Lifting points are wanted for a furnace barrel that comes off for cleaning. With its water it weighs 1,500 kg and hangs on two slings from opposite sides. Each sling leans outward by about 8 degrees, so one point takes 7.4 kN.

The barrel's stainless jacket is 1,700 mm outside and 6 mm thick. At its top is a flange 1,750 mm across and 45 high. The flange's upper face is a sealed joint, on which a cover of the same diameter is lowered, sometimes a few millimetres off centre. Nothing may stand above that face.

The slings end in 3.25 t shackles with a 19 mm pin and a 27 mm jaw, which must swing freely beside the flange. A second pair of points serves the hall's crane, so there are four to a barrel and 1,200 a year.

A shackle pulls best on a plate that nearly fills its jaw. The lug is 25 mm thick, which leaves 1 mm a side in the 27 mm jaw and keeps the load central. It is cut from 304L plate, which welds to the stainless jacket, and drilled 21 mm for the 19 mm pin.

A notch 26 mm wide fits under the flange's overhang, and the outer part rises beside the rim. This puts the eye 29 mm outside the rim, where the shackle can swing. The lug's top stays 5 mm below the joint face, out of the cover's way.

The jacket is only 6 mm thick, so the root is 110 mm tall to spread the load, with 100 mm of it against the jacket. There the plate sees 7.4 kN × 54 × 6 / (25 × 100²) = 10 MPa. The pin presses with 7.4 kN / (19 × 25) = 16 MPa. The lower corner is cut away at a slant, where little load passes.

The root's top is welded to the flange's underside as well, or the pull would bend the thin jacket. There the lug pushes up on the overhang's edge, 25 mm out, with about 7.4 kN × 54 / 25 = 16 kN. The jacket is then loaded along its wall, with 16 - 7.4 = 8.6 kN.

The root's inner top corner is cut off by 10 × 10 mm. A sharp corner would land on the weld between jacket and flange, and the lug couldn't seat. The cut clears a fillet with legs of 6 mm, the jacket's thickness.

CAD program (FreeCAD, mm):

```python
"""Barrel lug. It takes a sling's shackle. Its origin is on the jacket, under the flange; x points outward and y up."""

import FreeCAD as App
import Part
from FreeCAD import Vector

SHACKLE_EYE_T, SHACKLE_HOLE = 25, 21  # for a 3.25 t shackle, EN 13889: jaw 27, pin 19
WELD_ROOM = 10  # cut off the inner top corner, clear of the weld between jacket and flange


def plate(corners, thickness):
    """A plate, centred on XY, through corners (u, v), or (u, v, radius) where they are rounded."""
    points = [Vector(u, v, -thickness / 2) for u, v, *_ in corners]
    solid = Part.Face(Part.makePolygon(points + points[:1])).extrude(Vector(0, 0, thickness))
    for u, v, *radius in corners:
        if radius:
            edges = [e for e in solid.Edges if e.CenterOfMass.distanceToPoint(Vector(u, v, 0)) < 0.001]
            solid = solid.makeFillet(radius[0], edges)
    return solid


piece = plate([(WELD_ROOM, 0), (26, 0), (26, 40), (85, 40, 25), (85, -45, 20), (20, -110), (0, -110), (0, -WELD_ROOM)], SHACKLE_EYE_T)
hole = Part.makeCylinder(SHACKLE_HOLE / 2, SHACKLE_EYE_T + 2, Vector(54, 6, -SHACKLE_EYE_T / 2 - 1))

result = piece.cut(hole)
Part.show(result)
```
